- Drives the left punch of a desk punch and, pushed in by a finger, locks the lever down for storage. 200,000 a year.
- Datum: outer face of the lever's outer cheek, measured inward.
- Cheeks: 0 to 1.5 mm with a 4.9 mm hole, and 20.5 to 22 mm with a 3.8 mm hole.
- Bracket walls: 2 to 3.9 mm and 18.1 to 20 mm, with upright slots 3.8 mm wide. The first slot ends below in a 4.9 mm eye, in line with the pin when the lever is down.
- Punch: 5.94 mm thick, centred at 11 mm, with a 3.8 mm cross hole.
- Load: 500 N from the punch, at mid-span. When locked, the springs lift with about 110 N.
- About 3 mm of push; it must slide back by hand and never fall out.

Two diameters do the locking. The shank is 3.5 mm and runs freely in the slots. Under the head is a 4.6 mm shoulder, which fits the eye but catches the slot's edges by 0.4 mm a side.

The shoulder is 4.5 mm long. Pulled out, it ends inside the outer cheek and leaves the bracket free. Pushed in 3 mm, its full diameter spans the whole bracket wall. A short cone leads it into the eye.

At mid-span the punch bends the shank with 250 N x (10.2 - 1.5) mm, or 520 MPa. So the pin is 23MnB4, cold-headed, grooved, hardened and nickel-plated.

The head is 7 mm across, for a fingertip, and stops the pin on the way in. A DIN 6799 clip in a 2.3 mm groove, 25 mm from the head, stops it on the way out. The tail then stands 5 mm proud when locked, enough to push it back. Only friction holds it in either place.

CAD program (CadQuery, mm):

```python
"""Lock pin. The left drive pin. Pushed in with the lever down, its shoulder enters the bracket's eye and locks the lever.

z runs inward from the underside of the head. That lies on the outer cheek's outer face when the pin is pushed in, and 3 mm outside it when pulled out.
"""

import cadquery as cq

PIN_D = 3.5
HEAD_H = 1.5
HEAD_R = 0.4
PIN_LEAD = 0.7
CLIP_GROOVE_D, CLIP_GROOVE_W, TAIL_L = 2.3, 0.7, 1.5  # its groove to DIN 6799
LOCK_HEAD_D, LOCK_TRAVEL = 7, 3
LOCK_D = 4.6  # the shoulder has one diameter from head to lead-in, and catches by 0.4 a side
LOCK_L, LOCK_LEAD = LOCK_TRAVEL + 1.5, 0.6  # pulled out, the shoulder ends inside the cheek
LEG_W = 22
LOCK_GRIP = LEG_W + LOCK_TRAVEL
head_d = LOCK_HEAD_D
grip = LOCK_GRIP
shoulder = True

pin = (
    cq.Workplane("XY")
    .circle(head_d / 2)
    .extrude(-HEAD_H)
    .faces("<Z")
    .edges()
    .fillet(HEAD_R)
)
shank = (
    cq.Workplane("XY")
    .circle(PIN_D / 2)
    .extrude(grip + CLIP_GROOVE_W + TAIL_L)
    .faces(">Z")
    .edges()
    .chamfer(PIN_LEAD)
)
pin = pin.union(shank)
if shoulder:
    lock = (
        cq.Workplane("XZ")
        .polyline(
            [
                (0, 0),
                (LOCK_D / 2, 0),
                (LOCK_D / 2, LOCK_L - LOCK_LEAD),
                (PIN_D / 2, LOCK_L),
                (0, LOCK_L),
            ]
        )
        .close()
        .revolve(360, (0, 0, 0), (0, 1, 0))
    )
    pin = pin.union(lock)
groove = (
    cq.Workplane("XY", origin=(0, 0, grip))
    .circle(head_d / 2)
    .circle(CLIP_GROOVE_D / 2)
    .extrude(CLIP_GROOVE_W)
)

result = pin.cut(groove)
```
